One end of a contactor's coil needs an insulating wall that holds the winding, carries its two terminal pins and stops the coil turning on its core. Taking the core's axis and the winding's end face as datums, it fits over a taped core of 9.8 mm, covers a winding wrapped to 20.1 mm diameter, and holds two knurled 1.1 mm pins 8.5 mm above the axis and 7 mm to either side; a steel pole stands 1.94 mm from the winding, with a level top edge 12 mm wide and 6.5 mm above the axis, and a slide passes 11 mm above the axis. The wire's ends, skeined to 0.35 mm, must reach the pins from the inner and outer layers without rubbing on the turns, at 100 °C and under a 75 g endwise shock from 45 g of winding (33 N), in 20,000 coils a year.

Glass-filled PBT insulates and stays stiff at 100 °C, and injection moulding forms the wall, grooves and ledge in one shot.

- **Wall:** 1.8 mm thick, it stands 0.14 mm off the pole, which backs it when a shock pushes the winding endwise.
- **Outline:** a 20.2 mm disc covers the wrapped winding. Its upper half is squared to 18 mm wide, which puts material round the pins and still passes 0.9 mm under the slide.
- **Pin holes:** 1.05 mm, so that the knurls bite.
- **Grooves:** two, 1 mm wide and 0.7 mm deep, run up the winding side. A 0.35 mm skein lies in them below the surface, clear of the layers. Notches at the top let it through to the pins.
- **Ledge:** 10 mm wide, it projects 1.2 mm from the wall and lies over the pole's level edge with 0.2 mm of play, so the coil can turn only about 2°.

The mould parts at the groove floors, with no side action.

The part in CadQuery (millimetres):

```python
"""Terminal cheek. The winding lies against z = 0, and the pins stand toward -x."""

import math

import cadquery as cq

ROW_Y = 7
POLE_TOP = 6.5
CHEEK_D = 20.2
CHEEK_BORE = 9.9
BOARD_T, BOARD_W, BOARD_R, LEDGE_W, LEDGE_T, LEDGE_PLAY = 1.8, 18, 1.5, 10, 1.2, 0.2  # the terminal cheek
LEAD_Y = 3.5
LEAD_SLOT_W = 1
LEAD_SLOT_H = 0.7
SKEIN_D = 0.35
COIL_PIN_UP = 8.5
COIL_PIN_HOLE = 1.05

# The board's straight sides meet the round cheek here
side_x = -math.sqrt((CHEEK_D / 2) ** 2 - (BOARD_W / 2) ** 2)

cheek = (
    cq.Workplane("XY")
    .moveTo(-CHEEK_D / 2, -BOARD_W / 2)
    .lineTo(side_x, -BOARD_W / 2)
    .threePointArc((CHEEK_D / 2, 0), (side_x, BOARD_W / 2))
    .lineTo(-CHEEK_D / 2, BOARD_W / 2)
    .close()
    .extrude(BOARD_T)
    .edges("|Z and <X")
    .fillet(BOARD_R)
    .faces(">Z")
    .workplane(origin=(0, 0, 0))
    .hole(CHEEK_BORE)
    .pushPoints([(-COIL_PIN_UP, -ROW_Y), (-COIL_PIN_UP, ROW_Y)])
    .hole(COIL_PIN_HOLE)
)

# Grooves lead the wire's ends up past the layers, and notches out to the pins
for foot, depth in ((0, LEAD_SLOT_H), (SKEIN_D - COIL_PIN_UP, BOARD_T)):
    cheek = cheek.cut(
        cq.Workplane("XY")
        .pushPoints([(foot - CHEEK_D / 2, -LEAD_Y), (foot - CHEEK_D / 2, LEAD_Y)])
        .rect(CHEEK_D, LEAD_SLOT_W)
        .extrude(depth)
    )

# A ledge over the lower pole's top edge keeps the coil from turning
cheek = cheek.union(
    cq.Workplane("XY", origin=(-POLE_TOP - LEDGE_PLAY - LEDGE_T / 2, 0, BOARD_T))
    .rect(LEDGE_T, LEDGE_W)
    .extrude(LEDGE_T)
)

result = cheek
```
